Design the shaft of an 820 W servomotor, 3000 rpm. Stations are mm behind the flange face; the drive end points to minus.

- Drive end: 19 k6, from -40 to the flange; key 6 x 6 x 32; M6 centre thread.
- Seal sleeve, bore 19.985, station 0 to 10, with a 0.5 mm free start; then a bearing 20 x 14 to station 24. Their fits alone resist inward thrust.
- Rotor packs, bore 24.085 with a key tab 4 wide and 1.5 high, from 41.5 to 97.5. An 8 mm plate of 24 bore is pressed on at each end, with a 24 x 1.2 retaining ring behind.
- Rear bearing 15 x 11 from 114.
- Coupling hub, bore 10, from 125.5, key 3 x 3 x 6. It must keep its angle to the rotor and drive key.
- Loads: 500 N radial at -20; 8.2 N m peak.
- 20,000 a year.

Bending decides the strength. The 500 N gives 17.6 N m at the relief under the front bearing's rear end, where the shaft is 19.6 mm across: 32 × 17,600 / (π × 19.6³) = 24 MPa. Plain C45 takes that easily, so the shaft is turned from bar and ground at its seats, without hardening.

A 27.5 mm collar between stations 24 and 33.5 is the stop for both sides. Bearing and sleeve go on from the front. Plates, packs, rear bearing and hub go on from the rear, over steps of 24, 20, 15 and 10 mm, so plates and packs pass the seats of rear bearing and hub freely.

The front seat is held to k5, 20.002 to 20.011 mm, because its grip is what resists thrust. Reliefs 0.2 mm deep let the grinding wheel run out at the shoulders.

All three keyways lie in one line, which ties hub, poles and drive key together. The packs' keyway runs out at the rear, so the tab can slide in. Centres at both ends carry the shaft for grinding.

CAD program (build123d, mm):

```python
"""Shaft."""

from math import radians, tan
from build123d import *

STACK_AT = 40.5
REAR_AT = 98.5
LEAD_IN = 0.5
STACK_MID = (STACK_AT + REAR_AT) / 2
ROTOR_L = 56
ROTOR_BORE = 24
TAB_W = 4
TAB_PLAY = 0.04
TAB_WAY_DEPTH = 1.8
PLATE_L = 8
ROTOR_AT = STACK_MID - ROTOR_L / 2
END_D, END_L, KEY_W, KEY_L, KEY_DEPTH = 19, 40, 6, 32, 3.5
KEYWAY_W = KEY_W - 0.03  # P9
CENTRE_THREAD, CENTRE_DRILL, CENTRE_BORE, CENTRE_DEPTH, CENTRE_MOUTH, REAR_CENTRE = 16, 21, 6.4, 5, 9.6, 4
SEAT_AT = 0.5
FRONT_BEARING, FRONT_BEARING_AT = (20, 28.6, 29.2, 47, 14), 10  # 6204: bore, inner ring, outer ring, outside, width
REAR_BEARING, REAR_BEARING_AT = (15, 21.4, 22, 35, 11), 114  # 6202
FRONT_BEARING_END = FRONT_BEARING_AT + FRONT_BEARING[4]
ROTOR_CLIP = (22.9, 1.3, 1.2)
COLLAR_SHAFT_D, STUB_D, STUB_AT, SHAFT_END_AT, RELIEF_W, RELIEF = 27.5, 10, 125.5, 132.5, 2, 0.2
K5, PRESS, S6 = 0.01, 0.025, 0.045  # over size of shaft end and bearing seats, of press fits and of the rotor's seat
HUB_KEY_W, HUB_KEY_L, HUB_KEY_DEPTH, HUB_KEY_AT = 3, 6, 1.8, STUB_AT + 0.2  # DIN 6885 A, in line with the other two keyways
ROTOR_CLIP_AT = ROTOR_AT + ROTOR_L + PLATE_L + 0.3  # room for the stack's length to vary by half a sheet
ROTOR_SEAT = (ROTOR_AT - PLATE_L, ROTOR_CLIP_AT + 3.7)
SHAFT_STEPS = [(END_D + K5, -END_L, SEAT_AT), (FRONT_BEARING[0] + K5, SEAT_AT, FRONT_BEARING_END), (COLLAR_SHAFT_D, FRONT_BEARING_END, ROTOR_SEAT[0]),
               (ROTOR_BORE + S6, *ROTOR_SEAT), (20, ROTOR_SEAT[1], REAR_BEARING_AT), (REAR_BEARING[0] + K5, REAR_BEARING_AT, STUB_AT), (STUB_D + PRESS, STUB_AT, SHAFT_END_AT)]
SHAFT_RELIEFS = [(END_D, SEAT_AT - RELIEF_W), (FRONT_BEARING[0], FRONT_BEARING_END - RELIEF_W), (ROTOR_BORE, ROTOR_SEAT[0]), (REAR_BEARING[0], REAR_BEARING_AT), (STUB_D, STUB_AT)]
UP = (Align.CENTER, Align.CENTER, Align.MIN)


def roof(y):
    """A plane square to y, at height y above the axis, for a keyway's floor; its second coordinate is the piece's -z."""
    return Plane((0, y, 0), x_dir=(1, 0, 0), z_dir=(0, 1, 0))


def turned(points, radius=0, corners=()):
    """A solid of revolution through (r, z), with the listed corners rounded."""
    with BuildPart(mode=Mode.PRIVATE) as body:
        with BuildSketch(Plane.XZ) as section:
            with BuildLine():
                Polyline(*points, close=True)
            make_face()
            if corners:
                fillet([section.vertices().sort_by_distance((*points[k], 0))[0] for k in corners], radius)
        revolve(axis=Axis.Z)
    return body.part


def drilled(places, d, start, end, thread=0, thread_end=0):
    """Drilled holes along z with a 140 degree point, tapped from start to thread_end."""
    point = end + (d / 2) * tan(radians(20)) * (1 if end > start else -1)
    mouth = [(thread / 2, start), (thread / 2, thread_end), (d / 2, thread_end)] if thread else [(d / 2, start)]
    return [Pos(x, y) * turned([(0, start), *mouth, (d / 2, end), (0, point)]) for x, y in places]


KEYWAYS = [(KEYWAY_W, END_D / 2 - KEY_DEPTH, -(END_L + KEY_L) / 2, -(END_L - KEY_L) / 2),
           (TAB_W + TAB_PLAY, ROTOR_BORE / 2 - TAB_WAY_DEPTH, ROTOR_AT - TAB_W / 2 - 0.5, ROTOR_SEAT[1] + TAB_W - 0.5),
           (HUB_KEY_W - 0.02, STUB_D / 2 - HUB_KEY_DEPTH, HUB_KEY_AT, HUB_KEY_AT + HUB_KEY_L)]


def shaft_chamfer(z):
    return {-END_L: 1, SEAT_AT: 0.3}.get(z, LEAD_IN)


with BuildPart() as shaft:
    for d, start, end in SHAFT_STEPS:
        with Locations((0, 0, start)):
            Cylinder(d / 2, end - start, align=UP)
    for d, start, end in SHAFT_STEPS:  # lead-ins, on the end that a part goes on from
        for z in ([start] if end <= FRONT_BEARING_END else [start, end] if d == COLLAR_SHAFT_D else [end]):
            rim = [e for e in shaft.edges().filter_by(GeomType.CIRCLE) if abs(e.radius - d / 2) < 1e-4 and abs(e.arc_center.Z - z) < 1e-4]
            chamfer(rim, shaft_chamfer(z))
    grooves = [(d - 2 * RELIEF, z, RELIEF_W) for d, z in SHAFT_RELIEFS] + [(ROTOR_CLIP[0], ROTOR_CLIP_AT, ROTOR_CLIP[1])]
    for d, z, w in grooves:
        add(turned([(d / 2, z), (d / 2 + 1.5, z), (d / 2 + 1.5, z + w), (d / 2, z + w)]), mode=Mode.SUBTRACT)
    add(drilled([(0, 0)], 5, -END_L, CENTRE_DRILL - END_L, 6, CENTRE_THREAD - END_L), mode=Mode.SUBTRACT)
    cone = (CENTRE_MOUTH - CENTRE_BORE) / 2 / tan(radians(30))
    add(turned([(0, -END_L), (CENTRE_MOUTH / 2, -END_L), (CENTRE_BORE / 2, cone - END_L), (CENTRE_BORE / 2, CENTRE_DEPTH - END_L), (0, CENTRE_DEPTH - END_L)]), mode=Mode.SUBTRACT)
    add(turned([(0, SHAFT_END_AT), (REAR_CENTRE / 2, SHAFT_END_AT), (0, SHAFT_END_AT - REAR_CENTRE / 2 / tan(radians(30)))]), mode=Mode.SUBTRACT)
    for width, floor, start, end in KEYWAYS:
        with BuildSketch(roof(floor)):
            with Locations((0, -(start + end) / 2)):
                SlotOverall(end - start, width, rotation=90)
        extrude(amount=width, mode=Mode.SUBTRACT)

result = shaft.part
```
